- Makes a folding drone arm click firmly at open and at folded, for at least 1,000 foldings.
- All distances are from the hinge axis. The arm's eye turns there; its rim has a radius of 4.6 mm, with two 90° notches whose flanks would meet at 3.5 mm and whose floor is at 3.8 mm.
- The body offers two ledges, 15.8 mm apart, with their faces 5.1 mm from the axis, and end walls 17.6 mm apart.
- A keeper, 4.4 to 6.9 mm to one side of the middle, stands 0.27 mm in front of the ledges' faces.
- Height available: 5.2 mm.
- The eye comes down from above during assembly and pushes the spring aside.
- Wanted: about 35 mN m to leave a notch.
- 800,000 a year.

A constant load and a thousand clicks rule out a plastic finger, which would creep. I use a leaf of hard 301 stainless, 0.2 x 5 mm and 17.4 mm long. It simply stands between ledges, keeper and end walls, with no fastening.

Its middle is bent into a square V to match the notches, 1.6 mm high to the sharp corner of its centre line; rounded, it stands 1.2 mm above the leaf. The inner bend radius of 0.8 mm is four times the thickness, which hard strip takes without cracking, and it gives a smooth nose.

At rest the nose reaches to about 3.7 mm from the axis. The rim pushes it back 0.93 mm, which takes about 6 N. The arm turns hardest earlier, when the notch's corner has slid up the V's 45° flank to where the rounding begins. There the nose is pushed back 0.58 mm and presses with 6 x 0.58/0.93 = 3.7 N. It rises there by 5.3 mm per radian of the arm's turn, so that is 3.7 N x 5.3 mm = 20 mN m, and friction of 0.3 on the eye's ABS brings it to about 34. Bending stress is (6 x 15.8/4)/(5 x 0.2²/6) = 710 MPa, well within hard 301.

At this volume it is blanked and bent on a multi-slide, then tumbled so that its edges don't scrape the eye.

The part in OpenSCAD (millimetres):

```openscad
/*
Detent spring. A leaf with a square V, drawn as it is made. Its back lies on z = 0, 5.1 from the hinge axis, toward which the V points (+Z); X runs along that axis.
Centred in a notch, its nose is pushed back 0.24, and on the rim 0.93, with 6 N; it holds about 34 mN m
*/

$fn = 96;

DETENT_T = 0.2;
DETENT_W = 5;
DETENT_L = 17.4;
DETENT_V = 1.6;
DETENT_R = 0.8;

middle = DETENT_T / 2;
radius = DETENT_R + DETENT_T / 2;  // of the bends, at mid-thickness
foot = [DETENT_V + radius * tan(22.5), middle + radius];
nose = [0, middle + DETENT_V - radius * sqrt(2)];

function arc(centre, r, from, to) =
    let (steps = ceil(abs(to - from) * $fn / 360))
    [for (i = [0:steps])
        let (a = from + (to - from) * i / steps)
        centre + r * [cos(a), sin(a)]];

// The leaf's line from end to end, shifted toward the hinge by side
function detent_path(side) = concat(
    [[-DETENT_L / 2, middle + side]],
    arc([-foot[0], foot[1]], radius - side, -90, -45),
    arc(nose, radius + side, 135, 45),
    arc(foot, radius - side, 225, 270),
    [[DETENT_L / 2, middle + side]]
);

module detent_profile() {
    top = detent_path(DETENT_T / 2);
    back = detent_path(-DETENT_T / 2);
    polygon(concat(back, [for (i = [len(top) - 1:-1:0]) top[i]]));
}

rotate([90, 0, 90])
    linear_extrude(height = DETENT_W, center = true)
        detent_profile();
```
